Inside a small sealed camera, a lens moves 0.5 mm each way to focus. This part guides it over the image sensor.

- Datum: the optical axis where the tilt axis crosses it; x runs along the tilt axis, z forward.
- The sensor board's top is at z = -5.8. Its two screws, M2, are at (4.5, 13) and (-4.5, -13) and also hold this part.
- Lens carrier: 13.92 mm across, on the axis. Its arm is at z = 3.2 in mid-travel and must be stopped 0.5 mm lower.
- A 6 mm linear motor stands at (-3, 11.2), and a 2 mm guide pin on the carrier's arm runs at (1.7, 9.3).
- The heads of two loose pivot shafts begin at x = 8.05 either side. This part must keep them from moving inward.
- The cavity is 31 mm long in y.
- Focus force 0.5 N. Stray light spoils the picture.
- 1,200 a year.

Guiding the lens, stopping it and trapping the pivots all come down to accurate faces and holes, so one small milled block does them together. I make it 16 x 30 mm. The sides stand 0.05 mm from the pivot heads and hold them in. The height runs from the board to z = 2.7, where the top stops the carrier's arm.

The slide is reamed to 14 mm, which gives the carrier 0.08 mm of play over most of the 8.5 mm height. The motor pushes off-centre and would cock the carrier, so the guide pin runs in a reamed 2.03 mm hole beside it, countersunk to help the pin in.

Beside the slide the walls are only 1 mm thick, and 0.75 mm outside the 6.1 mm motor hole. Aluminium 6061 mills cleanly at that thickness, where a plastic would flex under the screws. It is anodised black all over against reflections, in a coat of 8 µm. Nothing is masked, because the foot of the slide surrounds the sensor below the carrier and must be black too. About half the coat grows outward, which takes some 0.008 mm off each hole: the carrier keeps 0.072 mm of play, the guide pin's hole is still 2.022 mm, and the sides stand 0.046 mm from the pivot heads.

The model, in build123d:

```python
"""Lens holder."""

from dataclasses import dataclass
from math import acos, sin, sqrt, tan
from build123d import *

DOWN = (0, 0, -1)
COARSE = {1.6: 0.35, 2: 0.4, 2.5: 0.45, 3: 0.5, 4: 0.7, 5: 0.8, 6: 1, 10: 1.5}


@dataclass
class Holes:
    """Like holes: their mouths, the way they run, diameter and depth. A tapped one that is blind has its thread's length."""
    at: list
    along: tuple
    d: float
    depth: float
    tap: bool = False
    thread: float = 0
    pitch: float = 0
    sink: float = 0
    ream: bool = False

    def __post_init__(self):
        if self.tap and not self.pitch:
            self.pitch = COARSE[self.d]


def corners(x, y, *z):
    return [(i * x, j * y, *z) for i, j in ((1, 1), (-1, 1), (-1, -1), (1, -1))]


CAVITY_Z = -7
HOLDER_SCREWS = [(4.5, 13), (-4.5, -13)]
SENSOR_T = 1.2
HOLDER_SIZE = (16, 30, 3)
HOLDER_TOP = 2.7
LENS_SLIDE_D = 14
FOCUS_AT = (-3, 11.2)
HOLDER_Z = CAVITY_Z + SENSOR_T
FOCUS_PIN_AT, FOCUS_PIN = (1.7, 9.3), (2, 10)  # a guide pin beside the plunger keeps the carrier from cocking
HOLDER_HOLES = [Holes([(0, 0, HOLDER_TOP)], DOWN, LENS_SLIDE_D, HOLDER_TOP - HOLDER_Z, ream=True), Holes([(*FOCUS_AT, HOLDER_TOP)], DOWN, 6.1, HOLDER_TOP - HOLDER_Z),
                Holes([(x, y, HOLDER_TOP) for x, y in HOLDER_SCREWS], DOWN, 2.2, HOLDER_TOP - HOLDER_Z),
                Holes([(*FOCUS_PIN_AT, HOLDER_TOP)], DOWN, FOCUS_PIN[0] + 0.03, HOLDER_TOP - HOLDER_Z, ream=True, sink=FOCUS_PIN[0] + 0.6)]


def outline(points):
    """A face from corners (x, y); a third number rounds the corner, or chamfers it if negative; a bare number is an arc's radius."""
    spots = [p for p in points if isinstance(p, tuple)]
    arcs = {sum(isinstance(q, tuple) for q in points[:k]) - 1: p for k, p in enumerate(points) if not isinstance(p, tuple)}
    ends = []
    for before, here, after in zip(spots[-1:] + spots[:-1], spots, spots[1:] + spots[:1]):
        p, size = Vector(here[:2]), here[2] if len(here) > 2 else 0
        a, b = (Vector(before[:2]) - p).normalized(), (Vector(after[:2]) - p).normalized()
        half = acos(max(-1, min(1, a.dot(b)))) / 2
        back = size / tan(half) if size > 0 else -size
        ends.append((p + a * back, p + (a + b).normalized() * (size / sin(half) - size) if size > 0 else None, p + b * back))
    edges = []
    for k, (start, middle, end) in enumerate(ends):
        if (end - start).length > 1e-6:
            edges.append(Edge.make_line(start, end) if middle is None else Edge.make_three_point_arc(start, middle, end))
        to = ends[(k + 1) % len(ends)][0]
        if k in arcs:
            chord = to - end
            rise = abs(arcs[k]) - sqrt(arcs[k] ** 2 - chord.length ** 2 / 4)
            edges.append(Edge.make_three_point_arc(end, (end + to) / 2 + Vector(-chord.Y, chord.X).normalized() * rise * (1 if arcs[k] > 0 else -1), to))
        elif (to - end).length > 1e-6:
            edges.append(Edge.make_line(end, to))
    face = Face(Wire(edges))
    return face if face.normal_at().Z > 0 else -face


def half(profile):
    """The half section of a round piece, from (radius, z)."""
    return Plane.XZ * outline(profile)


def panel(w, d, r=0, at=(0, 0), z=0):
    return Pos(*at, z) * outline([(*p, r) for p in corners(w / 2, d / 2)])


def place(at, z, x=None):
    return Location(Plane(origin=at, x_dir=x, z_dir=z))


def drill(*sets):
    for h in sets:
        wall = [(h.sink / 2, 0), (h.d / 2, (h.sink - h.d) / 2)] if h.sink else [(h.d / 2, 0)]
        core = (h.d - h.pitch) / 2
        wall += [(h.d / 2, h.thread), (core, h.thread), (core, h.depth)] if h.thread else [(h.d / 2, h.depth)]
        tool = Solid.revolve(half([(0, 0), *wall, (0, h.depth)]), 360, Axis.Z)
        add([place(at, h.along) * tool for at in h.at], mode=Mode.SUBTRACT)


with BuildPart() as piece:
    extrude(panel(*HOLDER_SIZE, z=HOLDER_Z), HOLDER_TOP - HOLDER_Z)
    drill(*HOLDER_HOLES)

result = piece.part
```
